A small contact that taps the voltage of a fuse's upper cap for a neon lamp.
- Datum: rear face of a plastic blade 1.4 thick, at a 1.4 mm peg that holds the strip.
- Fuse cap: 22.2 diameter, its nearest surface 2.4 behind the datum face, from 0.2 to 16.2 below the peg. The fuse slides past endwise, both ways.
- Slot to the cap: 5 wide.
- A window in the blade, 3.9 wide and 1.8 high, is centred 2.0 above the peg. The lamp's 0.5 mm lead is soldered on the far side, 2.15 above the peg.
- Contact force: at least 1 N. Current: under 1 mA.
- Warm, dry air. 100,000 a year.

With under a milliamp to carry, spring quality matters more than conductivity. I stamp the strip from 0.2 mm stainless spring steel 301, 3.6 wide, and tin it so that the lead can be soldered.

A 1.5 hole drops over the peg. Above it the strip turns through the window as a tab for the lead. Below it a sloping arm runs back to a rounded crown about 11.5 under the peg.

Free, the crown stands 4.0 behind the blade, so the cap pushes it back 1.6. Over a lever of 10.1 that gives about 2 N, twice the need. The stress is 2 x 10.1 / 0.024 = 840 MPa, which hard-rolled 301 can take.

Beyond the crown the tip turns forward again, so a fuse meets a slope whichever way it slides. The bends have a 1.2 inside radius, six thicknesses, to suit hard strip.

The part in OpenSCAD (millimetres):

```openscad
// Upper strip. The origin lies 4.5 in front of the blade's rear face and 36.7 below the peg's axis.
// Y points to the rear, toward the fuse, and Z up. Points of the section are [forward, up].

$fn = 96;

BLADE_BACK = -4.5;
STRIP_T = 0.2;
STRIP_R = 1.2;
STRIP_W = 3.6;
PEG_D = 1.4;
PEG = [BLADE_BACK, 36.7];  // forward and up from the origin
UPPER_V = BLADE_BACK - STRIP_T / 2;
STRIP = [[0.5, 39.2], [UPPER_V, 39.2], [UPPER_V, 35.3], [-8.55, 25], [-7.35, 23.2]];  // the crown presses its cap with 1 N or more
eps = 0.01;

function heading(a, b) = atan2(b.y - a.y, b.x - a.x);
function along(h) = [cos(h), sin(h)];
function left(h) = [-sin(h), cos(h)];
function turn(h0, h1) = (h1 - h0 + 540) % 360 - 180;

// The rounded corner at p, between the headings h0 and h1, shifted to the left by shift.
function bend(p, h0, h1, radius, shift) =
    let (
        a = turn(h0, h1),
        r = sign(a) * radius,
        centre = p - radius * tan(abs(a) / 2) * along(h0) + r * left(h0),
        steps = ceil(abs(a) / 360 * $fn)
    )
    [for (k = [0 : steps]) centre + (shift - r) * left(h0 + a * k / steps)];

// One edge of a bent strip, at a distance to the left of its middle line.
function edge(corners, radius, shift) =
    let (
        n = len(corners),
        h = [for (i = [0 : n - 2]) heading(corners[i], corners[i + 1])]
    )
    concat(
        [corners[0] + shift * left(h[0])],
        [for (i = [1 : n - 2]) each bend(corners[i], h[i - 1], h[i], radius, shift)],
        [corners[n - 1] + shift * left(h[n - 2])]
    );

// The section of a bent strip, from the corners of its middle line.
module band(corners, thickness, radius) {
    r = radius + thickness / 2;
    one = edge(corners, r, thickness / 2);
    other = edge(corners, r, -thickness / 2);
    polygon(concat(one, [for (i = [len(other) - 1 : -1 : 0]) other[i]]));
}

difference() {
    rotate([90, 0, -90])
        linear_extrude(STRIP_W, center = true)
            band(STRIP, STRIP_T, STRIP_R);
    translate([0, -PEG[0] + STRIP_T + eps, PEG[1]])
        rotate([90, 0, 0])
            cylinder(h = 1 + eps, d = PEG_D + 0.1);
}
```
